The drying squeegee of a floor scrubber rolls a little about a fore-and-aft pin, so that both ends follow the floor. This piece holds the pin on the squeegee's carrier, an 8 mm mild steel plate whose top lies 23 mm below the pin's axis and whose straight front edge is 115 mm wide. The pin is hollow, has a 32 mm foot that faces rearward in line with that edge, and is held by an M10 bolt that reaches 11.5 mm past the foot. Facing it, 5.75 mm ahead of the foot's plane, stands a block with a 9.5 mm hole 30 mm above the axis; roll must stop there at about 1.4° each way. The blades drag with up to 200 N at the floor, 100 mm below the axis. One per machine, 300 a year, in the wet.

Drag bends the plate across its thickness: 200 N x 100 mm = 20 N m at the pin. The plate is about 40 mm wide there and loses 10 mm to the bolt's thread, so 8 mm of thickness gives 20,000 / 320 = 63 MPa. S235 is enough, and it welds to the carrier.

I cut it by laser as one flat plate. The foot is 90 mm wide, to give a long weld within the carrier's straight edge, and the sides run in to the pin with rounded corners. The M10 thread lies on the axis, so the bolt clamps the pin's foot straight onto the face.

The upper end carries an M8 thread 30 mm above the axis. A plain screw through it enters the block's 9.5 mm hole with 0.75 mm of play all round, and 0.75 / 30 is 1.4°. The stop is then a standard screw that can be replaced.

The part in build123d (millimetres):

```python
"""Roll lug."""

import math
from functools import cache
from build123d import *

LUG_T = 8
BEAM_Z = 61
BEAM_T = 8
CARRIER_Z = BEAM_Z + BEAM_T
ROLL_Z = 100
ROLL_STOP = 30
ON_BASE = (Align.CENTER, Align.CENTER, Align.MIN)


def rounded_path(points, radii, closed=False):
    """The lines and arcs of a polyline with rounded corners."""
    edges, ends = [], []
    for k, (p, r) in enumerate(zip(points, radii)):
        if not r:
            ends.append((p, p))
            continue
        a, b = (points[k - 1] - p).normalized(), (points[(k + 1) % len(points)] - p).normalized()
        half = math.acos(a.dot(b)) / 2
        ends.append((p + a * (r / math.tan(half)), p + b * (r / math.tan(half))))
        edges.append(Edge.make_three_point_arc(ends[-1][0], p + (a + b).normalized() * (r / math.sin(half) - r), ends[-1][1]))
    pairs = zip(ends, ends[1:] + ends[:1] * closed)
    return Wire(edges + [Edge.make_line(a[1], b[0]) for a, b in pairs if (a[1] - b[0]).length > 1e-6])


def outline(points, plane=Plane.XY):
    """A face from corners (x, y) or (x, y, radius), looking along the plane's normal."""
    face = Face(rounded_path([Vector(p[0], p[1]) for p in points], [p[2] if len(p) > 2 else 0 for p in points], True))
    return plane.location * (face if face.normal_at().Z > 0 else -face)


def holes(places, diameter, depth, above=1):
    """Cuts holes in the part being built, down from each place or point."""
    with Locations(*[(p if isinstance(p, Location) else Pos(*p)) * Pos(0, 0, -depth) for p in places]):
        Cylinder(diameter / 2, depth + above, align=ON_BASE, mode=Mode.SUBTRACT)


def through(points, diameter, t, z=0):
    holes([(x, y, z + t) for x, y in points], diameter, t + 1)


def roll_plate(foot, t, bore, stop):
    """A plate that stands across the roll axis, with the hole for the stop screw above it."""
    z = CARRIER_Z + LUG_T - ROLL_Z
    with BuildPart() as plate:
        extrude(outline([(-foot, z), (foot, z), (20, 0, 20), (14, ROLL_STOP + 15, 10), (-14, ROLL_STOP + 15, 10), (-20, 0, 20)]), t)
        through([(0, 0)], bore, t)
        through([(0, ROLL_STOP)], stop, t)
    return plate.part


@cache
def make_roll_lug():
    return roll_plate(45, LUG_T, 10, 8)


result = make_roll_lug()
```
